Rimless eyeglasses need a left lens of no power that also serves as the frame between nose and temple. Take the middle of the nose-side mount, on the lens front, as datum: x outward, y back, z up.

- Nose-side mount: two bushing tubes, 1.4 mm across, at x = ±1.5, running along y.
- Temple-side mount: the same pair, 3 mm apart, centred at x = 44, y = 4.9, z = -2.4. Its bar and tubes are turned 12.7°, so that the tubes lean toward the nose as they run back.
- Both bars must lie flat on the front.
- The pins in the tubes have barbs 1.6, 2.1, 2.6 and 3.1 mm behind the front. The last two must emerge behind the lens.
- Stay between x = -5.5 and x = 50. Height is at least 32 mm and mass at most 5 g.
- Spreading the temple pulls one tube with 27 N.
- It must survive a 16 g ball dropped from 1.27 m, and daily wiping.
- 50,000 a year.

The two mounts fix the curve. A sphere of 200 mm radius, centred straight behind the nose-side mount, is 4.9 mm deep at the other mount and has turned by 12.7° there. Both bars then lie flat and all four holes run square to the surface.

The rear face shares the same centre, which gives an even 2.4 mm and practically no power. That thickness lets the last two barbs emerge. The outline is 53.4 x 38.1 mm, about 1,570 mm², so polycarbonate weighs 4.5 g. Polycarbonate also suits the ball drop, which remains to be tested.

The lens is injection moulded, hard coated against wiping, and drilled in a jig. The holes are 1.4 mm, chamfered to 1.6 mm on both faces so that no sharp edge cuts the tubes. At least 2.1 mm of material stays between each hole and the lens's edge, and 1.6 mm between the two holes of a pair. A 0.2 mm bevel takes the sharp edge off the side toward the face.

The part in FreeCAD (millimetres):

```python
"""Left lens. Its origin is the middle of its front: x outward, y up, z out of the front.

The seats and the middle of the lens are given in the spectacles' axes: x from the middle of the nose, y back, z up.
The brief's datum, the nose-side mount, lies there at (13, 0, 2.4).
"""

from math import asin, degrees, sqrt
import FreeCAD as App
import Part
from FreeCAD import Vector

LENS_R, LENS_T, SAFETY_BEVEL = 200, 2.4, 0.2  # base 3 meniscus of no power, bevelled toward the face
LENS_X, LENS_Z = 35, -4.6  # middle of the lens
LENS_OUTLINE = [(1.2, -19.2), (-11.1, -16.8), (-20.4, -10.6), (-24.3, -3.2), (-26.6, 3.9), (-26.2, 8.8), (-21.2, 13.1), (-13.2, 16.6),
                (0, 18.9), (11.9, 16.7), (20.1, 12.8), (25.8, 7.9), (26.6, 1.4), (25.3, -4.9), (21.6, -9.9), (11.9, -16.8)]
HOLE_D, HOLE_PITCH, HOLE_CHAMFER_D = 1.4, 3, 1.6
BRIDGE_Z = 2.4
BRIDGE_SEAT_X = 13
END_SEAT_X = 57
SPHERE_CENTRE = Vector(BRIDGE_SEAT_X, LENS_R, BRIDGE_Z)
WRAP = degrees(asin((END_SEAT_X - BRIDGE_SEAT_X) / LENS_R))


def lens_front(x, z):
    return Vector(x, LENS_R - sqrt(LENS_R**2 - (x - BRIDGE_SEAT_X) ** 2 - (z - BRIDGE_Z) ** 2), z)


LENS_AXIS = (lens_front(LENS_X, LENS_Z) - SPHERE_CENTRE).normalize()
LENS_ACROSS = Vector(0, 0, 1).cross(LENS_AXIS)
LENS_AT = App.Placement(lens_front(LENS_X, LENS_Z),
                        App.Rotation(LENS_ACROSS, LENS_AXIS.cross(LENS_ACROSS), LENS_AXIS, "ZXY"))
BRIDGE_SEAT = App.Placement(Vector(BRIDGE_SEAT_X, 0, BRIDGE_Z), App.Rotation())
END_SEAT = App.Placement(lens_front(END_SEAT_X, 0), App.Rotation(Vector(0, 0, 1), WRAP))
LENS_HOLES = [LENS_AT.inverse() * seat * App.Placement(Vector(way * HOLE_PITCH / 2, 0, 0), App.Rotation(Vector(1, 0, 0), 90))
              for seat in (BRIDGE_SEAT, END_SEAT) for way in (-1, 1)]


def meniscus(outline):
    """A shell of even thickness within an outline; its front touches z = 0 from below."""
    centre, pole = Vector(0, 0, -LENS_R), Vector(0, -1, 0)
    curve = Part.BSplineCurve()
    curve.interpolate(Points=[Vector(x, y, -4 * LENS_T) for x, y in outline], PeriodicFlag=True)
    blank = Part.Face(Part.Wire(curve.toShape())).extrude(Vector(0, 0, 8 * LENS_T))
    front = Part.makeSphere(LENS_R, centre, pole)
    back = Part.makeSphere(LENS_R - LENS_T, centre, pole)
    return blank.common(front).cut(back)


def lens_hole():
    """Cutter for a hole countersunk at both ends, its front end at z = 0."""
    r, chamfer_r = HOLE_D / 2, HOLE_CHAMFER_D / 2
    sink = chamfer_r - r
    profile = [
        (0, LENS_T), (chamfer_r, LENS_T), (chamfer_r, 0), (r, -sink),
        (r, sink - LENS_T), (chamfer_r, -LENS_T), (chamfer_r, -2 * LENS_T), (0, -2 * LENS_T),
    ]
    wire = Part.makePolygon([Vector(x, 0, z) for x, z in profile + profile[:1]])
    return Part.Face(wire).revolve(Vector(0, 0, 0), Vector(0, 0, 1), 360)


lens = meniscus(LENS_OUTLINE)
back_edge = min(lens.Edges, key=lambda edge: edge.CenterOfMass.z)
lens = lens.makeChamfer(SAFETY_BEVEL, [back_edge])
cutter = lens_hole()
for hole in LENS_HOLES:
    tool = cutter.copy()
    tool.Placement = hole
    lens = lens.cut(tool)

result = lens
Part.show(result)
```
